The last gear of a servo is also its output shaft: 0.62 N m at stall, with a pushrod pulling up to 78 N sideways at 16.5 mm height. Heights start at the lower end of the driving pinion: 9 teeth, module 0.7, 22.5 degrees, teeth 1.19 mm thick, 10.85 mm away, 4.95 mm long, under a wheel of 7.3 mm radius. Below, the shaft turns on a fixed 4.8 mm boss ending at 2.65 mm. Through it comes a 3 mm potentiometer shaft, 2.2 mm across flats, up to 5.45 mm. A bearing of 6 mm bore sits from 8.75 to 11.75 mm. An arm with a 23-tooth, 5.8 mm socket fits from 12.95 to 16.25 mm and takes a 2.6 x 8 screw. Fixed posts between 4.95 and 6.75 mm, outside 5.4 mm radius, have faces 78 degrees either side of the pinion; travel must end at 90 degrees each way. The case leaves 8.3 mm of radius round the wheel, and 8.1 mm round a stop above it. Backlash 0.025 mm; 200,000 yearly.

Wheel, shaft, spline and stop are one PA6-GF30 moulding, so no joint adds play between the teeth and the spline.

The wheel has 22 teeth and a 4.7 mm face; at stall it carries 0.62 / 0.0077 = 81 N, or 90 N with the mesh's friction. A recess 2.2 mm deep keeps its web even. The lower bore is 4.9 mm, giving 0.1 mm of play, since both bearing faces stay as moulded. The upper seat is 5.98 mm and slips into the bearing, which rests on a 6.6 mm collar.

The potentiometer's slot is 0.1 mm wider than the flats. Four small ribs in it are crushed by 0.04 mm each and take out the play that would spoil centring.

A 24-degree lug stands opposite the driving pinion, above teeth that never mesh. It meets the posts after 90 degrees either way. A 2 mm pilot hole takes the arm's screw, and a notch in the spline's end marks the lug's side.

CAD program (CadQuery, mm):

```python
"""Output gear. It stands on z = 0, the brief's datum; CASE_H and the constants in _Z count from the case's underside, 24.75 lower."""

import math
import cadquery as cq

DRAFT = 0.6  # degrees
LEAD_IN = 0.3
ROOT_R = 0.4  # inside corners of the mouldings
CASE_H = 37.3
JOURNAL_D, JOURNAL_TOP_Z = 4.8, 27.4  # the output gear's lower bearing
MODULE, PRESSURE_ANGLE, PINION_THICKNESS, BACKLASH = 0.7, 22.5, 1.7, 0.025  # the driving pinion and this gear's wheel
TEETH, ABOVE, UNDER = 22, 0.64, 0.83
END_PLAY, WHEEL_GAP = 0.1, 0.25  # between thrust faces, and between wheels that pass over each other
GEAR_1_Z = 21.3
GEAR_1_FACE = 1.1
GEAR_2_FACE = 1.85
OUTPUT_FACE = 4.7
COLLAR_D, RECESS_D, RECESS_DEPTH = 6.6, 9.8, 2.2
STOP_R, STOP_SWEEP, STOP_TOP_Z = 8, 24, 31.3
JOURNAL_PLAY = 0.1  # greased; both faces run as moulded
SLOT_PLAY, SLOT_TOP_Z = 0.1, 30.5
SLOT_RIB_R, SLOT_RIB_PITCH, SLOT_RIB_CRUSH = 0.3, 1.2, 0.04  # four ribs take the play out of the feedback
SPLINE_TEETH, SPLINE_D, SPLINE_ROOT_D, SPLINE_TOP_Z = 23, 5.8, 5.2, 41  # JR 23-tooth spline
SPLINE_PILOT_D = 2
INDEX_W, INDEX_DEPTH, INDEX_FROM = 0.4, 0.3, 1.1
BEARING_BORE = 6
BEARING_W = 3
BEARING_Z = 33.5
BEARING_SLIP = 0.02
POT_SHAFT_D = 3
POT_FLATS = 2.2
GEAR_2_Z = GEAR_1_Z + GEAR_1_FACE + WHEEL_GAP
OUTPUT_Z = GEAR_2_Z + GEAR_2_FACE + WHEEL_GAP


def polar(radius, degrees):
    return radius * math.cos(math.radians(degrees)), radius * math.sin(math.radians(degrees))


def level(z):
    return cq.Workplane("XY", origin=(0, 0, z))


def sector(z, inner, outer, start, sweep):
    middle, end = start + sweep / 2, start + sweep
    return (
        level(z)
        .moveTo(*polar(inner, start))
        .lineTo(*polar(outer, start))
        .threePointArc(polar(outer, middle), polar(outer, end))
        .lineTo(*polar(inner, end))
        .threePointArc(polar(inner, middle), polar(inner, start))
        .close()
    )


def lead_in(diameter, z, way, size=LEAD_IN):
    """Cone that chamfers the mouth of a hole at that height; way is 1 if the hole goes up from there, -1 if down."""
    return cq.Solid.makeCone(diameter / 2 + size, diameter / 2, size, pnt=cq.Vector(0, 0, z), dir=cq.Vector(0, 0, way))


def teeth(thickness):
    """Involute teeth, one of them on +x; under the base circle a flank runs on toward the centre. Each root is one round, tangent to both flanks."""
    angle, radius, pitch = math.radians(PRESSURE_ANGLE), MODULE * TEETH / 2, 360 / TEETH
    base, foot, tip = radius * math.cos(angle), radius - MODULE * UNDER, radius + MODULE * ABOVE
    slope = lambda r: math.acos(min(base / r, 1))
    involute = lambda a: math.tan(a) - a
    half = lambda r: math.degrees(thickness / (2 * radius) + involute(angle) - involute(slope(r)))
    flank = [foot, *[base / math.cos(slope(foot) + (slope(tip) - slope(foot)) * f) for f in (0.35, 0.6, 0.82, 1)]]
    gap = math.radians(pitch / 2 - half(foot))
    root = foot * (math.cos(gap) - math.sin(gap) * math.tan(math.pi / 4 - (slope(foot) + gap) / 2))
    outline = cq.Workplane("XY").moveTo(*polar(foot, -half(foot)))
    for at in (k * pitch for k in range(TEETH)):
        rising, falling = [polar(r, at - half(r)) for r in flank], [polar(r, at + half(r)) for r in reversed(flank)]
        run = [*rising, polar(tip, at), *falling, polar(root, at + pitch / 2), polar(foot, at + pitch - half(foot))]
        for i in range(0, len(run) - 2, 2):
            outline = outline.threePointArc(run[i + 1], run[i + 2])
    return outline.close()


def spline():
    pitch = 360 / SPLINE_TEETH
    steps = ((SPLINE_ROOT_D, -0.42), (SPLINE_D, -0.1), (SPLINE_D, 0.1), (SPLINE_ROOT_D, 0.42))
    return [polar(d / 2, (k + f) * pitch) for k in range(SPLINE_TEETH) for d, f in steps]


def flatted(play=0.0):
    """Section of the potentiometer's shaft end."""
    return cq.Sketch().circle(POT_SHAFT_D / 2 + play).rect(POT_FLATS + play, 2 * POT_SHAFT_D, mode="i")


def spline_pilot():
    """Pilot hole of the horn's screw, from the spline's end down into the slot."""
    depth = SPLINE_TOP_Z - SLOT_TOP_Z
    wide_r = SPLINE_PILOT_D / 2 + depth * math.tan(math.radians(DRAFT))
    return cq.Solid.makeCone(wide_r, SPLINE_PILOT_D / 2, depth, pnt=cq.Vector(0, 0, SLOT_TOP_Z - OUTPUT_Z))


web_z, collar_z, root_z, top_z = OUTPUT_FACE - RECESS_DEPTH, BEARING_Z - OUTPUT_Z, CASE_H - OUTPUT_Z, SPLINE_TOP_Z - OUTPUT_Z

# lead-in for the horn
horn_lead_in = (
    cq.Workplane("XZ")
    .polyline([(SPLINE_ROOT_D / 2 - 0.05, top_z), (SPLINE_D, top_z), (SPLINE_D, top_z - SPLINE_D / 2 - LEAD_IN)])
    .close()
    .revolve(360, (0, 0, 0), (0, 1, 0))
)
splined = level(root_z).polyline(spline()).close().extrude(top_z - root_z).cut(horn_lead_in)

recess = cq.Solid.makeCone(
    RECESS_D / 2 - RECESS_DEPTH * math.tan(math.radians(2)), RECESS_D / 2, RECESS_DEPTH, pnt=cq.Vector(0, 0, web_z)
)

# collar and bearing seat
seat_r = (BEARING_BORE - BEARING_SLIP) / 2
collar = (
    cq.Workplane("XZ")
    .polyline([
        (0, web_z),
        (COLLAR_D / 2 + 0.07, web_z),
        (COLLAR_D / 2, collar_z),
        (seat_r, collar_z),
        (seat_r, collar_z + BEARING_W),
        (SPLINE_D / 2 + 0.02, root_z),
        (0, root_z),
    ])
    .close()
    .revolve(360, (0, 0, 0), (0, 1, 0))
)

gear = (
    teeth(MODULE * (math.pi - PINION_THICKNESS) - BACKLASH)
    .extrude(OUTPUT_FACE)
    .cut(recess)
    .union(collar)
    .edges("%CIRCLE")
    .filter(lambda e: abs(e.Center().z - web_z) < 0.01)
    .fillet(ROOT_R)
    .union(splined)
)

# rib across the recess, under the stop lug
rib = sector(web_z, BEARING_BORE / 2, RECESS_D / 2 + ROOT_R, 180 - STOP_SWEEP / 2, STOP_SWEEP).extrude(RECESS_DEPTH)
# stop lug, on teeth that never mesh
lug = sector(OUTPUT_FACE, BEARING_BORE / 2, STOP_R, 180 - STOP_SWEEP / 2, STOP_SWEEP).extrude(STOP_TOP_Z - OUTPUT_Z - OUTPUT_FACE)
gear = gear.union(rib).union(lug)

journal = cq.Workplane("XY").circle((JOURNAL_D + JOURNAL_PLAY) / 2).extrude(JOURNAL_TOP_Z + END_PLAY - OUTPUT_Z)
gear = gear.cut(journal).cut(lead_in(JOURNAL_D + JOURNAL_PLAY, 0, 1))

# slot for the potentiometer's shaft
slot_section = (
    flatted(SLOT_PLAY)
    .rarray(POT_FLATS + 2 * (SLOT_RIB_R - SLOT_RIB_CRUSH), SLOT_RIB_PITCH, 2, 2)
    .circle(SLOT_RIB_R, mode="s")
    .reset()
)
slot = cq.Workplane("XY").placeSketch(slot_section).extrude(SLOT_TOP_Z - OUTPUT_Z)
gear = gear.cut(slot).cut(spline_pilot()).cut(lead_in(SPLINE_PILOT_D, top_z, -1))

# marks the stop lug's side
index = (
    cq.Workplane("XY")
    .box(SPLINE_D, INDEX_W, 2 * INDEX_DEPTH, centered=(False, True, True))
    .translate((-INDEX_FROM - SPLINE_D, 0, top_z))
)

result = gear.cut(index)
```
